On the back of each finger cuff, an elastic cord has to be anchored so that it can be renewed without unpicking a seam.

The cord is 1 mm thick and ends in a stopper knot 3.2 mm across. It comes from the knuckle's side and pulls back that way with up to 6.3 N. It should run on inside the anchor for as long as possible, since every millimetre adds working stretch. A spare tail must lead back out beside it for retying.

The cuffs are soft neoprene cones, 16 to 23 mm across, and the shortest is 20 mm long with a soft cap ahead of it. The anchor may stand out up to 10 mm behind the cuff. It should be soft and low, as it rubs on pockets. 200 a year.

A sewn-on tape sleeve is soft, and gives the cord a run of about 25 mm. Woven tape, 8 mm wide and 0.5 mm thick, is cut to about 81 mm, pierced and folded three times.

The rear fold is the eye. It stands out toward the knuckle, and there the cord enters. The inner fold lies at the far end, and the knot bears on it. The third fold curls over as a hood with 3.2 mm inside, just the knot's size, and covers it. The hood's sides stay open for tying.

Both the eye and the inner fold have two holes of 1.6 mm, one for the cord and one for its tail. They pass 1 mm cord and stop the knot. At a pitch of 3.2 mm they leave 1.6 mm of tape between them and at each edge.

Stitches along both edges, over 20 mm, close the sleeve and hold it to the cuff. The cord only slides in, so it can be renewed.

CAD program (build123d, mm):

```python
"""Cuff loop."""

import math
from build123d import *

LOOP_W, LOOP_T, LOOP_R, LOOP_SEWN, LOOP_OUT = 8, 0.5, 1, 20, 6
LOOP_TUCK, LOOP_HOOD, HOOD_DROOP = 12, 7, 5  # the tape's inner and outer ends
LOOP_HOLE, LOOP_HOLE_PITCH, LOOP_SEAT_Z = 1.6, 3.2, 1.8  # two folds are pierced, once for the cord and once for its tail
ELASTIC_KNOT_D = 3.2
CUFF_KNOT = Vector(LOOP_SEWN - LOOP_T, -LOOP_HOLE_PITCH / 2, LOOP_T + ELASTIC_KNOT_D / 2)
KNOT_SEAT = Vector(CUFF_KNOT.X - ELASTIC_KNOT_D / 2, 0, LOOP_SEAT_Z)
LOOP_EYE = Vector(-LOOP_OUT - LOOP_R - LOOP_T, 0, LOOP_T + LOOP_R)


def band(plane, start, way, flats, bends, faces, width):
    """Straights and bends from a start, with two faces that lie so far to their left."""
    with BuildPart() as strip:
        with BuildSketch(plane):
            with BuildLine():
                ends = []
                for left in faces:
                    first = run = PolarLine(start + way.rotate(Axis.Z, 90) * left, flats[0], direction=way)
                    for (turn, radius), flat in zip(bends, flats[1:]):
                        bend = JernArc(run @ 1, run % 1, radius - left * math.copysign(1, turn), turn)
                        run = PolarLine(bend @ 1, flat, direction=bend % 1)
                    ends.append((first @ 0, run @ 1))
                for pair in zip(*ends):
                    Line(*pair)
            make_face()
        extrude(amount=width / 2, both=True)
    return strip.part


def loop_run():
    """The middle of the loop's tape from its inner end: start, straights, and for the folds of seat, eye and hood the angle that each turns, left positive, and its middle radius."""
    eye, hood = LOOP_R + LOOP_T / 2, (ELASTIC_KNOT_D + LOOP_T) / 2
    seat = LOOP_EYE.Z + eye - KNOT_SEAT.Z
    fold = KNOT_SEAT.X - seat - LOOP_T / 2
    flats = [LOOP_TUCK, fold + LOOP_OUT, LOOP_OUT + LOOP_SEWN, LOOP_HOOD]
    return Vector(fold - LOOP_TUCK, KNOT_SEAT.Z - seat), flats, [(180, seat), (180, eye), (180 + HOOD_DROOP, hood)]


start, flats, folds = loop_run()
folded = band(Plane.XZ, start, Vector(1, 0), flats, folds, (LOOP_T / 2, -LOOP_T / 2), LOOP_W)
with BuildPart() as loop:
    add(folded)
    for crown in (KNOT_SEAT, LOOP_EYE):
        with BuildSketch(Plane(crown, x_dir=(0, 1, 0), z_dir=(1, 0, 0))):
            with GridLocations(LOOP_HOLE_PITCH, 0, 2, 1):
                Circle(LOOP_HOLE / 2)
        extrude(amount=LOOP_R + LOOP_T, both=True, mode=Mode.SUBTRACT)

result = loop.part
```
